On a rehabilitation glove, the thumb strap is a band of stretchy cloth 1.5 mm thick, with a piece of hook tape, 20 x 15 mm, sewn under its free end. The strap is peeled open by hand at every fitting, and this part lies on the strap's outer face, centred on the tape and in line with it, to keep the tape's stitches from pulling through the stretchy cloth. It is touched by the user's fingers and gets sweaty; we need 30,000 a year.

Peeling loads a few stitches at a time, and stretchy cloth alone opens up round them. A second layer on the far side gives the thread something to bear on, so the tape is sewn through strap and patch in one pass.

The patch is a plain rectangle of 20 x 15 mm, the same as the tape, so one seam near the edge catches both. It is 1 mm thick: enough to back the thread while the strap's end still bends. The corners have a 3 mm radius, because a square corner lifts first when fingers rub over it, and a round one lets the seam run on without a sharp turn.

Die cutting suits a flat piece with no holes. It needs one simple knife and no forming.

CAD program (build123d, mm):

```python
"""Strap patch. Its outer face is at z = 0, and it lies on the strap at z = -1; x = y = 0 is the tape's centre."""

import math
from collections import namedtuple
from build123d import *

CLOTH_T = 1.5
TAPE_T = 1


def outline(corners):
    """A face through corners (x, y) or (x, y, radius)."""
    with BuildSketch() as face:
        with BuildLine():
            Polyline(*[c[:2] for c in corners], close=True)
        make_face()
        for x, y, *radius in corners:
            if radius:
                fillet(face.vertices().sort_by_distance((x, y, 0))[0], radius[0])
    return face.sketch


def oblong(x0, y0, x1, y1, radius):
    return [(x0, y0, radius), (x1, y0, radius), (x1, y1, radius), (x0, y1, radius)]


Cloth = namedtuple("Cloth", "corners thickness sides", defaults=((),))


def fold_width(angle, radius, thickness=CLOTH_T):
    return math.radians(angle) * (radius + thickness / 2)


def rolled(fold, thickness, share=1):
    """Takes the flat cloth that lies so far through a fold to its place."""
    outer, width = fold.radius + thickness, fold_width(fold.angle, fold.radius, thickness)
    return fold.line * Pos(0, 0, -outer) * Rot(0, fold.angle * share, 0) * Pos(-width * share, 0, outer) * fold.line.inverse()


def across(blank, fold, x):
    """From where to where the blank reaches along a fold, x beyond its line."""
    cut = blank.moved(fold.line.inverse()).intersect(Edge.make_line((x, -500), (x, 500)))
    ends = [v.Y for v in cut.vertices()]
    return min(ends), max(ends)


STRAP_PATCH = Cloth(oblong(-10, -7.5, 10, 7.5, 3), TAPE_T)
cloth = STRAP_PATCH

t, blank = cloth.thickness, outline(cloth.corners).face()
before = lambda face, fold: face.split(Plane(fold.line * Rot(0, 90, 0)), Keep.BOTTOM)
middle, parts = blank, []
for folds in cloth.sides:
    middle, rest, place = before(middle, folds[0]), blank, Location()
    for fold, following in zip(folds, [*folds[1:], None]):
        width, steps = fold_width(fold.angle, fold.radius, t), 16 if fold.angle > 120 else 8
        shares = [k / steps for k in range(steps + 1)]
        spans = [across(rest, fold, width * s) for s in shares]
        ribs = [Wire.make_polygon([(width * s, y, z) for y, z in ((a, 0), (b, 0), (b, -t), (a, -t))]).moved(place * rolled(fold, t, s) * fold.line)
                for s, (a, b) in zip(shares, spans)]
        if all(math.dist(span, spans[0]) < 1e-4 for span in spans):
            parts.append(Solid.revolve(Face(ribs[0]), fold.angle, Axis((0, 0, -fold.radius - t), (0, 1, 0)).located(place * fold.line)))
        else:
            parts.append(Solid.make_loft(ribs))
        place, rest = place * rolled(fold, t), rest.split(Plane(fold.line * Pos(width, 0, 0) * Rot(0, 90, 0)), Keep.TOP)
        parts.append(Solid.extrude(before(rest, following) if following else rest, (0, 0, -t)).moved(place))
with BuildPart() as part:
    extrude(middle, t, dir=(0, 0, -1))
    for flap in parts:
        add(flap)

result = part.part
```
